Frame of a two-jaw air gripper. Datum: centre of the front face; X lengthwise, Y inward, Z across.
- Two jaws, 7.8 across, 6.35 deep, slide 12.7 outward from X 0.
- Four steel rails, 4.57 x 41.1, centred at X ±23.05, Y 3.2, backs at Z ±7.55; those at −Z have 0.2 to spare behind and are pushed in by M3 screws. Roller cages enter from the ends, reaching Z ±5.35.
- 4-40 screws cross at X 0 and ±46.1, Y 3.2.
- Two racks, 2.7 thick, backs at Z ±6.585, lie on Y 9.25. An 8.35 pinion enters from the front; its 5.03 axle is pressed in.
- Two pistons, 12.7 bore, Y 19.1; 3.175 pins link them to the jaws, X 17 to 29.7.
- End plugs, 16.64 across; 17.5 rings.
- 6.9 bar through M5 ports at −Z: between the pistons, and behind both.
- A 3.5 ball, pressed in, shuts the air gallery's drilled end.
- Base: four 6-32 on 38.1 x 15.9; 1/8 in dowels at X, Z ±(9.5, 7.95).
- Within 110 x 32 x 25 mm, light.
- 1,000 yearly.

Everything is placed from one block, so I mill it from 7075-T6 bar, hone the bore and hard anodise it. It comes to 98.4 x 28.6 x 22.2 mm.

An 8 mm channel takes the jaws, and a V-groove in each wall lets the cages in from the ends. The rail pockets are 4.6 wide, those at −Z 0.2 deeper for the adjustment. The racks run in a 13.2 mm T-slot under the channel walls; a 13.5 mm round relief at mid-length lets in its cutter and the pinion.

The web between T-slot and bore is 3.5 mm, and 0.8 mm under the axle's hole. Slots 3.4 wide pass the pins. Along each slot the bore is scalloped, so that a seal pushed past does not touch the sharp edge. A 3 mm gallery, drilled from one end only, takes the closing air to both plug recesses through slanted 1 mm holes.

CAD program (CadQuery, mm):

```python
"""Body. Origin: the middle of the jaw face."""

import math
import cadquery as cq

STROKE = 12.7  # of each jaw
UNC_4_40 = (2.845, 0.635, 2.25)
UNC_6_32 = (3.505, 0.794, 2.7)
M3 = (3, 0.5, 2.5)
M5 = (5, 0.8, 4.2)
DOWEL_D = 3.175  # 1/8 in dowel, H7
BODY_L, BODY_H, BODY_T = 98.4, 28.6, 22.2
BODY_CORNER_R, BODY_EDGE = 0.6, 0.3
CHANNEL_W, CHANNEL_DEPTH = 8, 8.8
GUIDE_Y, GROOVE_APEX = 3.2, 7  # jaw face to the line of the guides; the V-grooves let the cages in from the ends
RELIEF_D = 13.5  # lets the T-slot cutters and the pinion in
POCKET_W, POCKET_L, POCKET_END_R = 4.6, 34.7, 6  # takes a raceway; its ends are the cutter's run-out
GIB_TRAVEL = 0.2  # the port side's pockets are so much deeper: their raceways are gibs, set by screws
GIB_SCREW_PITCH = 11.5
RACK_SLOT_W, RACK_SLOT_H, RACK_FLOOR = 13.2, 2.8, 9.25  # T-slot, sunk into the channel floor
RACK_SLOT_OVER = 0.3  # past the open position; with both racks against its ends, the pinion drops in timed
PIN_SLOT_W, PIN_SLOT_OVER = 3.4, 0.1  # longer than the stroke at each end, so that it is no stop
SCALLOP_D, SCALLOP_DEPTH = 10, 0.3  # in the bore along each pin slot: a seal passes without touching the slot's edge
SCALLOP_RAMP, SCALLOP_OVER = 0.6, 0.4  # it ramps out, to end so far beyond the slot
BORE_D, BORE_Y = 12.7, BODY_H - 9.5  # H7, honed to Ra 0.2
BORE_LEAD, SEAL_LEAD_ANGLE = 0.6, 30  # lead-in for the seals
RECESS_D, RECESS_LEAD = 16.8, 0.2
RECESS_DEPTH, PLUG_SEAT_D = 2.7, 16.2  # stepped by a cone, so that the plug's seal passes the ring groove untouched
RING_GROOVE_D, RING_GROOVE_W, RING_LIP = 17.5, 0.45, 0.55
GALLERY_R, GALLERY_ANGLE = 11.4, 47  # closing air to both ends; its place about the bore
GALLERY_D, GALLERY_L = 3, 88  # from the right end
BALL_SEAT_D = 3.46
BALL_SEAT_DEPTH = 5
LINK_D, LINK_R, LINK_ANGLE, LINK_L = 1, 7.45, 20, 9.5  # slanted hole from each recess floor into the gallery
NOTCH_W, NOTCH_DEPTH, NOTCH_R = 1.5, 0.25, (5.3, 7.3)  # from the link's mouth to the bore; it ends short of where a seal meets the lead-in
PORT_THREAD, PORT_DEPTH = 4.4, 5.6  # M5 x 0.8 air ports, for push-in fittings with 4 of thread and 10 across flats
PORT_Y, CLOSE_PORT_X = 12.6, 38  # the opening port is at mid-length
FEED_D, CLOSE_FEED_Y, CLOSE_FEED_L, OPEN_FEED_Y = 1.2, 11.15, 11.2, 14.2  # on from the ports' floors
THROTTLE_D, THROTTLE_L = 0.5, 2  # one behind each port meters the exhaust: a jaw reaches 0.12 m/s at most
MOUNT_PITCH_X, MOUNT_PITCH_Z, MOUNT_THREAD, MOUNT_DEPTH = 38.1, 15.9, 5.5, 7  # 6-32 UNC in the base
MOUNT_DOWEL_X, MOUNT_DOWEL_DEPTH = 9.5, 5
SCREW_CLEAR_D, SCREW_SEAT_D, SCREW_SEAT_DEPTH = 3.05, 5, 2
AXLE_HOLE_D, AXLE_HOLE_DEPTH, AXLE_HOLE_LEAD = 5, 2.7, 0.15  # H7, blind
HOLE_LEAD = 0.3  # chamfer at a hole's mouth
REAM_SHORT, REAM_STOCK = 0.5, 0.2  # a blind reamed hole ends in a short step at the drill's size
DRILL_POINT, JIG_DRILL_POINT = 140, 118
JAW_L = 33.4
RIDGE_APEX = 4.05
PIN_X = 17  # from the jaw's inner end
RACE_H = 3.5
RACK_TOE = 1.5  # each rack is hooked on a jaw's pin; its back runs on so far past the pin, then has the round of the slot's end
SCREW_PITCH = JAW_L + STROKE
SCREW_XS = (-SCREW_PITCH, 0, SCREW_PITCH)
RACE_X = SCREW_PITCH / 2
RACE_BACK = RIDGE_APEX + RACE_H
POCKET_FLOORS = (RACE_BACK, -RACE_BACK - GIB_TRAVEL)
GIB_SCREW_XS = [side * RACE_X + k * GIB_SCREW_PITCH for side in (-1, 1) for k in (-1, 0, 1)]
PIN_SLOT_X, PIN_SLOT_L = PIN_X + STROKE / 2, STROKE + 2 * PIN_SLOT_OVER + PIN_SLOT_W
SCALLOP_L, SCALLOP_OFF = PIN_SLOT_L + 2 * SCALLOP_OVER, (BORE_D - SCALLOP_D) / 2 - 0.01  # it starts just inside the bore
SCALLOP = [(-SCALLOP_L / 2, SCALLOP_OFF), (SCALLOP_RAMP - SCALLOP_L / 2, SCALLOP_OFF + SCALLOP_DEPTH),
           (SCALLOP_L / 2 - SCALLOP_RAMP, SCALLOP_OFF + SCALLOP_DEPTH), (SCALLOP_L / 2, SCALLOP_OFF)]  # along the slot, off the bore's axis
RACK_SLOT_L = 2 * (PIN_X + STROKE + RACK_TOE + RACK_SLOT_OVER) + RACK_SLOT_W
SEAL_SLOPE = math.tan(math.radians(SEAL_LEAD_ANGLE))
RECESS_FLOOR = BODY_L / 2 - RECESS_DEPTH
CONE_FROM = RING_LIP + RING_GROOVE_W  # depths in the recess
CONE_TO = CONE_FROM + (RECESS_D - PLUG_SEAT_D) / 2 / SEAL_SLOPE
GALLERY_Y = BORE_Y - GALLERY_R * math.cos(math.radians(GALLERY_ANGLE))
GALLERY_Z = GALLERY_R * math.sin(math.radians(GALLERY_ANGLE))
PORTS = ((CLOSE_PORT_X, PORT_Y), (0, PORT_Y))
PORT_FLOOR = PORT_DEPTH - BODY_T / 2
OUTWARD = cq.Vector(0, GALLERY_Y - BORE_Y, GALLERY_Z).normalized()
AIR_HOLES = [  # start, way, diameter, length: the closing feed, the two throttles, the links
    (cq.Vector(CLOSE_PORT_X, CLOSE_FEED_Y, PORT_FLOOR), cq.Vector(0, 0, 1), FEED_D, CLOSE_FEED_L),
    (cq.Vector(CLOSE_PORT_X, CLOSE_FEED_Y, PORT_FLOOR + CLOSE_FEED_L), cq.Vector(0, 0, 1), THROTTLE_D, THROTTLE_L),
    (cq.Vector(0, OPEN_FEED_Y, PORT_FLOOR), cq.Vector(0, 0, 1), THROTTLE_D, THROTTLE_L),
    *[(cq.Vector(side * RECESS_FLOOR, BORE_Y, 0) + OUTWARD * LINK_R,
       cq.Vector(-side * math.cos(math.radians(LINK_ANGLE)), 0, 0) + OUTWARD * math.sin(math.radians(LINK_ANGLE)),
       LINK_D, LINK_L) for side in (-1, 1)]]
MOUNT_HOLES = [(a * MOUNT_PITCH_X / 2, b * MOUNT_PITCH_Z / 2) for a, b in ((-1, -1), (1, -1), (1, 1), (-1, 1))]
MOUNT_DOWELS = [(a * MOUNT_DOWEL_X, a * MOUNT_PITCH_Z / 2) for a in (-1, 1)]


def point_length(d, angle=DRILL_POINT):
    """Length of a drill's point."""
    return d / 2 / math.tan(math.radians(angle / 2))


def drilled_profile(d, depth, lead=0):
    """Half section (radius, depth) of a drilled hole with a 118 degree point."""
    mouth = [(d / 2 + lead, 0), (d / 2, lead)] if lead else [(d / 2, 0)]
    return [(0, 0), *mouth, (d / 2, depth), (0, depth + point_length(d, JIG_DRILL_POINT))]


def tapped_profile(thread, thread_depth, depth, lead=HOLE_LEAD, pointed=True):
    """Half section (radius, depth) of a blind tapped hole."""
    r, core = thread[0] / 2, thread[2] / 2
    return [(0, 0), (r + lead, 0), (r, lead), (r, thread_depth), (core, thread_depth), (core, depth),
            (0, depth + pointed * point_length(2 * core))]


def reamed_profile(d, depth, lead=HOLE_LEAD):
    """Half section (radius, depth) of a blind reamed hole with a flat floor."""
    r, core = d / 2, pilot_drill(d) / 2
    return [(0, 0), (r + lead, 0), (r, lead), (r, depth - REAM_SHORT), (core, depth - REAM_SHORT),
            (core, depth), (0, depth)]


def pilot_drill(d):
    """The stock drill that goes before a reamer."""
    return round((d - REAM_STOCK) * 20) / 20


def turned(profile):
    """A solid of revolution about Z from its half section (radius, z)."""
    return cq.Workplane("XZ").polyline(profile).close().revolve(360, (0, 0, 0), (0, 1, 0)).val()


def into(at, way):
    """The place of a hole that starts at a point and runs that way."""
    return cq.Location(cq.Plane(origin=cq.Vector(at), normal=cq.Vector(way)))


recess, groove, seat, bore = RECESS_D / 2, RING_GROOVE_D / 2, PLUG_SEAT_D / 2, BORE_D / 2
half_bore = turned([
    (0, 0), (recess + RECESS_LEAD, 0), (recess, RECESS_LEAD), (recess, RING_LIP), (groove, RING_LIP),
    (groove, CONE_FROM), (recess, CONE_FROM), (seat, CONE_TO), (seat, RECESS_DEPTH),
    (bore + BORE_LEAD * SEAL_SLOPE, RECESS_DEPTH), (bore, RECESS_DEPTH + BORE_LEAD), (bore, BODY_L / 2), (0, BODY_L / 2)])
cross_hole = turned([
    (0, 0), (SCREW_SEAT_D / 2, 0), (SCREW_SEAT_D / 2, SCREW_SEAT_DEPTH), (SCREW_CLEAR_D / 2, SCREW_SEAT_DEPTH),
    (SCREW_CLEAR_D / 2, BODY_T / 2), (UNC_4_40[0] / 2, BODY_T / 2), (UNC_4_40[0] / 2, BODY_T), (0, BODY_T)])
gib_hole = turned(drilled_profile(M3[0], BODY_T / 2 - RACE_BACK, HOLE_LEAD))
port = turned(tapped_profile(M5, PORT_THREAD, PORT_DEPTH, pointed=False))
gallery = [turned(drilled_profile(*step)) for step in ((BALL_SEAT_D, BALL_SEAT_DEPTH, HOLE_LEAD), (GALLERY_D, GALLERY_L))]
mount_hole = turned(tapped_profile(UNC_6_32, MOUNT_THREAD, MOUNT_DEPTH))
dowel_hole = turned(reamed_profile(DOWEL_D, MOUNT_DOWEL_DEPTH))
axle_hole = turned(reamed_profile(AXLE_HOLE_D, AXLE_HOLE_DEPTH, AXLE_HOLE_LEAD))
scallop = cq.Solid.makeLoft(
    [cq.Workplane("YZ", origin=(x, BORE_Y - off, 0)).circle(SCALLOP_D / 2).val() for x, off in SCALLOP], True)

body = (
    cq.Workplane("XY")
    .box(BODY_L, BODY_H, BODY_T)
    .translate((0, BODY_H / 2, 0))
    .edges("|Z").fillet(BODY_CORNER_R)
    .faces("<Z or >Z").edges().chamfer(BODY_EDGE)
)

# jaw channel with a V-groove and two raceway pockets in each wall
mouth = GROOVE_APEX - CHANNEL_W / 2
wall = [(0, CHANNEL_W / 2), (GUIDE_Y - mouth, CHANNEL_W / 2), (GUIDE_Y, GROOVE_APEX),
        (GUIDE_Y + mouth, CHANNEL_W / 2), (CHANNEL_DEPTH, CHANNEL_W / 2)]
body = body.cut(
    cq.Workplane("YZ", origin=(-BODY_L / 2, 0, 0))
    .polyline(wall + [(y, -z) for y, z in reversed(wall)]).close()
    .extrude(BODY_L)
)
for side in (-1, 1):
    for z in POCKET_FLOORS:
        body = body.cut(
            cq.Workplane("XZ", origin=(side * RACE_X, GUIDE_Y + POCKET_W / 2, z - math.copysign(POCKET_END_R, z)))
            .slot2D(POCKET_L + 2 * POCKET_END_R, 2 * POCKET_END_R)
            .extrude(POCKET_W)
        )

# relief, rack slot, pin slots and axle hole
floor = (0, RACK_FLOOR, 0)
body = (
    body
    .cut(cq.Workplane("XZ", origin=floor).circle(RELIEF_D / 2).extrude(RACK_FLOOR))
    .cut(cq.Workplane("XZ", origin=floor).slot2D(RACK_SLOT_L, RACK_SLOT_W).extrude(RACK_SLOT_H))
    .cut(cq.Workplane("XZ", origin=floor).pushPoints([(-PIN_SLOT_X, 0), (PIN_SLOT_X, 0)])
         .slot2D(PIN_SLOT_L, PIN_SLOT_W).extrude(RACK_FLOOR - BORE_Y))
    .cut(axle_hole.moved(into(floor, (0, 1, 0))))
)

# cylinder bore with the plug recesses and the scallops at the pin slots
for side in (-1, 1):
    body = body.cut(half_bore.moved(into((side * BODY_L / 2, BORE_Y, 0), (-side, 0, 0))))
for side in (-1, 1):
    body = body.cut(scallop.translate(cq.Vector(side * PIN_SLOT_X, 0, 0)))

# air gallery, its notches and the ports
for step in gallery:
    body = body.cut(step.moved(into((BODY_L / 2, GALLERY_Y, GALLERY_Z), (-1, 0, 0))))
for x in (RECESS_FLOOR - NOTCH_DEPTH, -RECESS_FLOOR):
    body = body.cut(
        cq.Workplane("YZ", origin=(x, BORE_Y, 0))
        .polarArray(sum(NOTCH_R) / 2, 180 - GALLERY_ANGLE, 360, 1)
        .slot2D(NOTCH_R[1] - NOTCH_R[0] + NOTCH_W, NOTCH_W)
        .extrude(NOTCH_DEPTH)
    )
for x, y in PORTS:
    body = body.cut(port.translate(cq.Vector(x, y, -BODY_T / 2)))
for start, way, size, length in AIR_HOLES:
    hole = turned(drilled_profile(size, length + NOTCH_DEPTH))
    body = body.cut(hole.moved(into(start - way * NOTCH_DEPTH, way)))

# preload screws, gib screws and mounting holes
for x in SCREW_XS:
    body = body.cut(cross_hole.translate(cq.Vector(x, GUIDE_Y, -BODY_T / 2)))
for x in GIB_SCREW_XS:
    body = body.cut(gib_hole.translate(cq.Vector(x, GUIDE_Y, -BODY_T / 2)))
for x, z in MOUNT_HOLES:
    body = body.cut(mount_hole.moved(into((x, BODY_H, z), (0, -1, 0))))
for x, z in MOUNT_DOWELS:
    body = body.cut(dowel_hole.moved(into((x, BODY_H, z), (0, -1, 0))))

result = body
```
